Design the small spindle that carries the glass code disc of a motor's encoder. Datum: its front end, z = 0.
- z = 0 to 5: coupling hub, 6.1 mm bore with a flat 2.55 mm off the axis, to be bonded on.
- z = 7.1 to 12.1 and 13.1 to 18.1: ball bearings with 8 mm bores, to be bonded on. The spindle enters them from the rear. The tower around them ends at z = 18.1 and is 24 mm across.
- z = 21.1: underside of the disc, 12 mm bore, 40 mm outside, 1 mm thick. It is pushed sideways until its tracks run true within 0.002 mm, then bonded. Its tracks lie near radius 16.5, and light must pass there.
- Rear end: a 6 × 3 mm magnet whose field is read from behind.

It turns at up to 4,000 r/min with almost no torque, at up to 90 °C, dry. We build 6,000 a year.

Everything here is round and has to run true, so it is turned from bar in two set-ups, and only the flat is milled. Stainless 303 cuts cleanly, needs no coating and hardly disturbs the magnet's field.

The bearing seat is 7.98 mm, which leaves 0.02 mm for the bond. A 10 mm shoulder at z = 18.1 rests on the rear bearing's inner ring and keeps the flange behind it 1 mm clear of the tower.

That flange is 22 mm across and 2 mm thick. It gives the disc a broad flat seat, and at radius 11 it stays well inside the tracks.

The disc's pilot is 11.7 mm in a 12 mm hole, so the disc can move 0.15 mm each way while it is centred. The magnet is bonded in a pocket 6.1 mm wide and 2.5 mm deep and stands 0.5 mm out toward its sensor.

The model, in FreeCAD:

```python
"""Encoder spindle."""

import FreeCAD as App
import Part
from FreeCAD import Vector

BRACKET_L, FRAME_L, MIDDLE_L, REAR_L = 18, 80.5, 28, 30
LEAD_IN = 0.5
BOND_PLAY = 0.02
REAR_BEARING = (20, 47, 14)
SMALL_BEARING = (8, 16, 5)
TAIL_D = 6
TAIL_FLAT = 2.5
TAIL_NECK = 0.5
REAR_BEARING_AT = 11
TOWER_H = 26.5
CODE_DISC, DISC_SEAT, SPINDLE_FLANGE, TURN_MAGNET = (12, 40, 1), 29.5, (22, 2), (6, 3)
CENTRING_PLAY = 0.3  # room in which the code disc is pushed until its tracks run true within 0.002
COUPLING_HUB_L = 5
SLIDER_L = 6.6
SLIDER_PLAY = 0.4
FRAME_AT = BRACKET_L
MIDDLE_AT = FRAME_AT + FRAME_L
REAR_AT = MIDDLE_AT + MIDDLE_L
BASE_AT = REAR_AT + REAR_L
JOURNAL_AT = REAR_AT + REAR_BEARING_AT
TAIL_AT = JOURNAL_AT + REAR_BEARING[2] + LEAD_IN
COUPLING_AT = TAIL_AT + TAIL_NECK
SLIDER_AT = COUPLING_AT + COUPLING_HUB_L + SLIDER_PLAY
SPINDLE_AT = SLIDER_AT + SLIDER_L + SLIDER_PLAY


def half_section(points):
    """A closed outline of (radius, z) for revolving."""
    corners = [Vector(r, 0, z) for r, z in points]
    return Part.Face(Part.makePolygon(corners + corners[:1]))


def tail_flat(z0, z1):
    """The flat that drives a coupling hub."""
    return Part.makeBox(TAIL_D, TAIL_D, z1 - z0, Vector(TAIL_FLAT, -TAIL_D / 2, z0))


SPINDLE_SEAT = BASE_AT + DISC_SEAT - SPINDLE_AT
SPINDLE_L = SPINDLE_SEAT + CODE_DISC[2]
SPINDLE_SHOULDER = BASE_AT + TOWER_H - SPINDLE_AT
SPINDLE_R, SPINDLE_STEP = (SMALL_BEARING[0] - BOND_PLAY) / 2, COUPLING_HUB_L + TAIL_NECK
SPINDLE_SHANK = [(TAIL_D / 2 - 0.3, 0), (TAIL_D / 2, 0.3), (TAIL_D / 2, SPINDLE_STEP), (SPINDLE_R - 0.3, SPINDLE_STEP), (SPINDLE_R, SPINDLE_STEP + 0.3),
                 (SPINDLE_R, SPINDLE_SHOULDER), (5, SPINDLE_SHOULDER), (5, SPINDLE_SEAT - SPINDLE_FLANGE[1]), (SPINDLE_FLANGE[0] / 2, SPINDLE_SEAT - SPINDLE_FLANGE[1]), (SPINDLE_FLANGE[0] / 2, SPINDLE_SEAT)]
DISC_PILOT_R = (CODE_DISC[0] - CENTRING_PLAY) / 2
SPINDLE_HEAD = [(DISC_PILOT_R, SPINDLE_SEAT), (DISC_PILOT_R, SPINDLE_L - 0.3), (DISC_PILOT_R - 0.3, SPINDLE_L)]
MAGNET_POCKET = (TURN_MAGNET[0] + 0.1, 2.5)

section = half_section([(0, 0), *SPINDLE_SHANK, *SPINDLE_HEAD, (0, SPINDLE_L)])
spindle = section.revolve(Vector(0, 0, 0), Vector(0, 0, 1), 360)
pocket_d, pocket_depth = MAGNET_POCKET
spindle = spindle.cut(Part.makeCylinder(pocket_d / 2, pocket_depth, Vector(0, 0, SPINDLE_L), Vector(0, 0, -1)))
spindle = spindle.cut(tail_flat(0, COUPLING_HUB_L))

result = spindle
Part.show(result)
```
